A solvent pot hangs through a 172 mm hole in a cabinet's deck. Its shell, 170 mm outside with a 1.5 mm wall, is welded under the lid, so the lid also carries the pot: about 10 kg full. The deck has four M5 threads on the diagonals, 96 mm from the centre, and a flat seal lies between.

In the centre a filling neck, 40 mm across with a 25 mm way, is welded on top. The valve above it is 62 mm across, and its handle stands out 49 mm to the rear. Three G1/8 fittings also enter the lid: a dip tube at the left with a valve 22 mm square on it, a safety valve at the right, and an air elbow at the front. The pot holds acetone or alcohol at 0.5 bar, 0.7 at most. One a machine, 60 a year.

Pressure and threads set the thickness. At 0.7 bar a plain 6 mm plate over the 167 mm inside sees about 1.24 x 0.07 x 83.5² / 36 = 17 MPa; the centre hole can double that, and stainless steel still has ample reserve. Six millimetres also give the G1/8 fittings more than five turns of thread, so no bosses need welding on.

I cut a 210 mm disc by laser. It overlaps the deck's hole by 19 mm all round and leaves room for the screws outside the shell's weld. The 5.5 mm holes match the deck's threads. The lid's rim rests on the deck and the shell is welded to the lid, so neither weight nor pressure pulls on the screws; they only hold the lid down on its seal.

The centre hole is 25 mm, like the neck. The three ports lie 62 mm out, at left, right and front. That clears the filling valve's 31 mm radius with room for the 22 mm valve and a spanner, and keeps the rear free for the handle.

The model, in FreeCAD:

```python
"""Solvent lid."""

import math

import FreeCAD as App
import Part
from FreeCAD import Vector

G8 = (9.728, 0.907)
SOLVENT_LID = (210, 6)
SOLVENT_BOLT_R = 96
SOLVENT_PORT_R = 62
NECK_BORE = 25
SIDES = (-1, 1)
CLEAR = {3: 3.4, 4: 4.5, 5: 5.5, 6: 6.6, 8: 9, 10: 11}


def grid(dx, dy, z=0, centre=(0, 0)):
    return [Vector(centre[0] + i * dx / 2, centre[1] + j * dy / 2, z) for i in SIDES for j in SIDES]


def ring(radius, z=0, centre=(0, 0)):
    """Four spots on the diagonals."""
    return grid(radius * math.sqrt(2), radius * math.sqrt(2), z, centre)


def both(half):
    return -half, half


def pins(d, spots, length):
    return [Part.makeCylinder(d / 2, length, spot) for spot in spots]


def make_solvent_lid():
    lid = Part.makeCylinder(SOLVENT_LID[0] / 2, SOLVENT_LID[1])
    holes = pins(NECK_BORE, [Vector(0, 0, 0)], SOLVENT_LID[1])
    holes += pins(CLEAR[5], ring(SOLVENT_BOLT_R), SOLVENT_LID[1])
    ports = [Vector(x, 0, 0) for x in both(SOLVENT_PORT_R)] + [Vector(0, -SOLVENT_PORT_R, 0)]
    holes += pins(G8[0], ports, SOLVENT_LID[1])
    return lid.cut(holes)


result = make_solvent_lid()
Part.show(result)
```
